This part grips an M10 tap to DIN 371, with a 10 mm h9 shank and an 8 mm square, in an ER20 chuck to ISO 15488. Taking its front face as datum, the chuck's 8 degree cone is 20 mm across at 11.2 mm behind it, and a length screw with a 10 mm head must find a stop at 31.5 mm. The nut pushes on a 30 degree seat at the front. To withdraw the part, the nut has a lip 1.2 mm thick, whose 20.8 mm opening sits 0.75 mm off centre, 5.5 mm behind the datum. Torque can reach 42 Nm in coolant; 1,500 are needed a year.

It has to spring open after each clamping, so I use 42CrMo4 hardened to a spring temper: turned, broached, slit, hardened and then ground with the slits shimmed.

Friction alone shouldn't have to hold the tap against 42 Nm. The last 7 mm of the bore is therefore a square of 8.05 mm. Ahead of it, an 11.6 mm recess 3 mm long gives the broach its run-out.

The shank is at most 0.04 mm under size, so the collet needs to close very little. Four slits from each end, 0.5 mm wide, are enough, with 3.5 mm left uncut at the far end of each. The rear slits run through the square's corners; the front ones cut the middle of its faces, but only over half their length.

The 21 mm head catches on the nut's lip, which lies in a groove 2.8 mm wide and 17.4 mm across. The rear face is the screw's stop.

CAD program (build123d, mm):

```python
"""Collet."""

from math import radians, tan
from build123d import *

EDGE = 0.4
ER_D = 20
ER_ANGLE = 8
COLLET_D, COLLET_L, HEAD_L, HEAD_LAND, HEAD_ANGLE = 21, 31.5, 4.8, 0.5, 30
WAIST_D, WAIST_W, COLLET_GAUGE = 17.4, 2.8, 11.2
SHANK_D, SQUARE, SQUARE_L, SQUARE_PILOT, RUNOUT_D, RUNOUT_W = 10, 8.05, 7, 8.3, 11.6, 3
SLITS, SLIT_W, FRONT_BRIDGE, REAR_BRIDGE = 4, 0.5, 3.5, 3.5  # slits from each end


def cone_d(z):
    """The 8 degree cone, z from its gauge plane."""
    return ER_D + 2 * z * tan(radians(ER_ANGLE))


def head_d(z):
    """The collet's 30 degree cone, z from its front."""
    return COLLET_D - 2 * (z + HEAD_L - HEAD_LAND) * tan(radians(HEAD_ANGLE))


def turn(*corners, mode=Mode.ADD):
    """Revolves a section given as (diameter, z) corners."""
    with BuildSketch(Plane.XZ) as section:
        Polygon(*[(d / 2, z) for d, z in corners], align=None)
    revolve(section.sketch, Axis.Z, mode=mode)


def recess(d0, d1, z, width, root=0):
    """Cuts a groove or bore from diameter d0 to its floor at d1, from z onward."""
    with BuildSketch(Plane.XZ) as section:
        with Locations(((d0 + d1) / 4, z + width / 2)):
            Rectangle(abs(d1 - d0) / 2, width)
        if root:
            fillet(section.vertices().group_by(Axis.X)[-1 if d1 > d0 else 0], root)
    revolve(section.sketch, Axis.Z, mode=Mode.SUBTRACT)


def rims(piece, *corners):
    """The circular edges at the given (diameter, z) corners."""
    return [e for e in piece.edges().filter_by(GeomType.CIRCLE)
            if any(abs(2 * e.radius - d) + abs(e.arc_center.Z - z) < 1e-3 for d, z in corners)]


with BuildPart() as collet:
    cone_at, rear_d = -HEAD_L - WAIST_W, cone_d(COLLET_GAUGE - COLLET_L)
    turn((SHANK_D, 0), (head_d(0), 0), (COLLET_D, HEAD_LAND - HEAD_L), (COLLET_D, -HEAD_L), (WAIST_D, -HEAD_L),
         (WAIST_D, cone_at), (cone_d(COLLET_GAUGE + cone_at), cone_at), (rear_d, -COLLET_L),
         (SQUARE_PILOT, -COLLET_L), (SQUARE_PILOT, SQUARE_L - COLLET_L), (SHANK_D, SQUARE_L - COLLET_L))
    chamfer(rims(collet, (rear_d, -COLLET_L)), EDGE)
    chamfer(rims(collet, (SHANK_D, 0)), EDGE / 2)
    recess(0, RUNOUT_D, SQUARE_L - COLLET_L, RUNOUT_W)
    with BuildSketch(Plane.XY.offset(-COLLET_L)):
        Rectangle(SQUARE, SQUARE)
    extrude(amount=SQUARE_L, mode=Mode.SUBTRACT)
    # slits from alternate ends; those from the rear run through the square's corners
    for start, angle, bridge in ((0, 0, REAR_BRIDGE - COLLET_L), (-COLLET_L, 180 / SLITS, -FRONT_BRIDGE)):
        with BuildSketch(Plane.XY.offset(start)):
            with PolarLocations(COLLET_D / 4, SLITS, angle):
                Rectangle(COLLET_D / 2 + 1, SLIT_W)
        extrude(amount=bridge - start, mode=Mode.SUBTRACT)

result = collet.part
```
